Across the front of a spot welder's head runs a bar that keeps fingers and packs off the needles. Two side arms hold it, with their inner faces 80 mm apart. Each has a 3.4 mm hole for an M3 screw. The line through these holes is the datum.

The copper holders of the needles begin 11 behind that line. They carry the weld current, so leave at least 5 mm of air. A wear strip, 2 mm thick, is screwed to the bar's underside with two M3 screws, 26 either side of the middle, and gets replaced now and then.

The bar passes close over charged cells and catches hot spatter. Someone may push a pack against its middle with 50 N. We build 200 machines a year, with one bar each.

A metal bar could short cells or needles, and spatter would melt most plastics. Phenolic laminate avoids both. A strip sawn to 80 mm needs only drilling and tapping after that.

The section is 10 deep and 8 high. With the datum in its middle, the rear face stays 6 mm from the copper. A push of 50 N at mid-length gives 50 x 80 / 4 = 1,000 N mm, and the section sees 1,000 / 133 = 7.5 MPa.

Each end has an M3 thread 7 deep for the arm's screw. The two threads for the wear strip go right through the 8 mm height, so a long screw can't bottom before it clamps. At 26 from the middle they stay clear of the end holes, whose cores stop about 31 from it.

CAD program (build123d, mm):

```python
"""Guard bar. The origin is the middle of its underside; the datum, the line through the arms' holes, runs along x, 4 above it."""

from build123d import *

UP = (0, 0, 1)
DOWN = (0, 0, -1)
RIGHT = (1, 0, 0)
LEFT = (-1, 0, 0)
ON, UNDER = (Align.CENTER, Align.CENTER, Align.MIN), (Align.CENTER, Align.CENTER, Align.MAX)
SIDES = (-1, 1)
PITCH = {3: 0.5, 4: 0.7, 5: 0.8, 6: 1, 8: 1.25}
BOTTOM_W = 80
GUARD_BAR = (10, 8)
STRIP_SCREW_X = 26


def at(point, way=UP):
    """A place whose z axis points that way."""
    return Plane(point, x_dir=(0, 1, 0) if way[0] else (1, 0, 0), z_dir=way).location


def mouths(way, points):
    """Mouths of holes that open that way."""
    return Locations(*[at(p, way) for p in points])


def hole(d, depth):
    Cylinder(d / 2, depth, align=UNDER, mode=Mode.SUBTRACT)


def tapped(size, depth):
    """A blind thread, with its core hole three pitches deeper."""
    hole(size, depth)
    hole(size - PITCH[size], depth + 3 * PITCH[size])


with BuildPart() as piece:
    Box(BOTTOM_W, *GUARD_BAR, align=ON)
    with Locations(*[at((way[0] * BOTTOM_W / 2, 0, GUARD_BAR[1] / 2), way) for way in (LEFT, RIGHT)]):
        tapped(3, 7)
    with mouths(DOWN, [(s * STRIP_SCREW_X, 0, 0) for s in SIDES]):  # tapped M3
        hole(3, GUARD_BAR[1])

result = piece.part
```
